On a robot arm's magnetic tool changer, this is the front disc against which a Ø66 tool plate seats. Depths count from that seat. A Ø35 magnet of 300 N sits in the middle, flush with the seat, and needs a 35 × 1.5 O-ring round it against splashes. On a Ø50 circle stand a Ø6 pin at 0°, a Ø5 pin at 180°, two Ø6 spring contacts at 90° and 270°, and, at 45° and every 90°, four M6 socket head screws that clamp the whole changer to the arm. The disc behind starts at 9 mm and centres this one with a Ø37.5 collar, 1.5 mm high. Tools pull and tilt with up to 9.7 N m before they break away. One goes on each of 800 arms a year.

Everything is round or on one circle, so the disc is turned from 6061-T6 bar and drilled, then anodised dark. It is 9 mm thick and Ø66, like the plate that it meets, and is bonded to the disc behind.

Pins and contacts sit in reamed holes that run right through, which gives the pins 9 mm of grip against tilting. The screw heads go into counterbores 7 mm deep and end 1 mm below the seat, so they never touch the tool.

Room is tightest between those counterbores and the middle. The O-ring's groove is cut in the Ø35.4 bore, 1.15 mm deep from the magnet's skin, which squeezes the 1.5 mm cord by about a quarter. It leaves 1.1 mm of wall beside each counterbore. The recess for the rear collar keeps 1 mm from them.

CAD program (FreeCAD, mm):

```python
"""Coupler face. z points toward the tool: the seat is at z = 143.5 and the back at 134.5. Adapter and body are the discs behind."""

import math
import FreeCAD as App
import Part
from FreeCAD import Vector

EDGE = 0.3  # broken edge
CLEARANCE = {2.5: 2.9, 3: 3.4, 4: 4.5, 5: 5.5, 6: 6.6, 10: 11}
ISO_BOLT_R = 25
COUPLER_R, COUPLER_Z = 33, (122, 134.5, 143.5)  # ends of adapter, body and face
MAGNET_R = 17.5
COUPLER_PINS = {"Coupler pin": (0, 6), "Coupler diamond pin": (180, 5)}  # angle and diameter: unequal, so that a tool fits one way only
CONTACTS, CONTACT_D = (90, 270), 6  # a seated tool plate bridges these two
GLAND = 1.15
GLAND_WIDTH = 2

CORNERS = (45, 135, 225, 315)


def axial(r, angles, z):
    return [Vector(r * math.cos(math.radians(a)), r * math.sin(math.radians(a)), z) for a in angles]


def drill(places, d, depth):
    """Cutters for equal holes that go down from their mouths."""
    return [Part.makeCylinder(d / 2, depth + 0.2, at - Vector(0, 0, depth)) for at in places]


def chamfered(corners):
    """Points of an outline whose corners are (r, z) or (r, z, chamfer)."""
    points = []
    for before, here, after in zip(corners[-1:] + corners, corners, corners[1:] + corners[:1]):
        for other in (before, after) if len(here) == 3 else ():
            share = here[2] / math.dist(here[:2], other[:2])
            points.append(tuple(here[k] + (other[k] - here[k]) * share for k in (0, 1)))
        if len(here) == 2:
            points.append(here)
    return points


def turned(corners):
    points = [Vector(r, 0, z) for r, z in chamfered(corners)]
    section = Part.Face(Part.makePolygon(points + points[:1]))
    return section.revolve(Vector(0, 0, 0), Vector(0, 0, 1), 360)


def annulus(r0, r1, z0, z1):
    return [(r0, z0), (r1, z0), (r1, z1), (r0, z1)]


REGISTER = 1.5
FACE_REGISTER_R = 18.75  # of the recess for the rear collar; leaves 1 mm of wall beside the screws' counterbores
MAGNET_SEAL_Z = COUPLER_Z[2] - 2.5
MAGNET_GROOVE = MAGNET_R + GLAND, MAGNET_SEAL_Z - GLAND_WIDTH / 2, MAGNET_SEAL_Z + GLAND_WIDTH / 2


def coupler_disc(z0, z1, register_r, recess=REGISTER + 0.3):
    """The back and rim of a disc that sits on the register of the one before."""
    return [(MAGNET_R + 0.2, z0 + recess), (register_r, z0 + recess), (register_r, z0, EDGE), (COUPLER_R, z0, 0.8), (COUPLER_R, z1, 0.8)]


def coupler_face_section():
    return [*coupler_disc(*COUPLER_Z[1:], FACE_REGISTER_R), (MAGNET_R + 0.2, COUPLER_Z[2], EDGE)]


FACE_T = COUPLER_Z[2] - COUPLER_Z[1]


def coupler_face_holes():
    through = FACE_T + 0.5
    screws = axial(ISO_BOLT_R, CORNERS, COUPLER_Z[2])
    holes = drill(screws, CLEARANCE[6], through) + drill(screws, 10.5, 7)
    holes += drill(axial(ISO_BOLT_R, CONTACTS, COUPLER_Z[2]), CONTACT_D, through)
    for angle, d in COUPLER_PINS.values():
        holes += drill(axial(ISO_BOLT_R, [angle], COUPLER_Z[2]), d, through)
    return holes


face = turned(coupler_face_section())
face = face.cut(coupler_face_holes())
face = face.cut(turned(annulus(MAGNET_R, *MAGNET_GROOVE)))

result = face
Part.show(result)
```
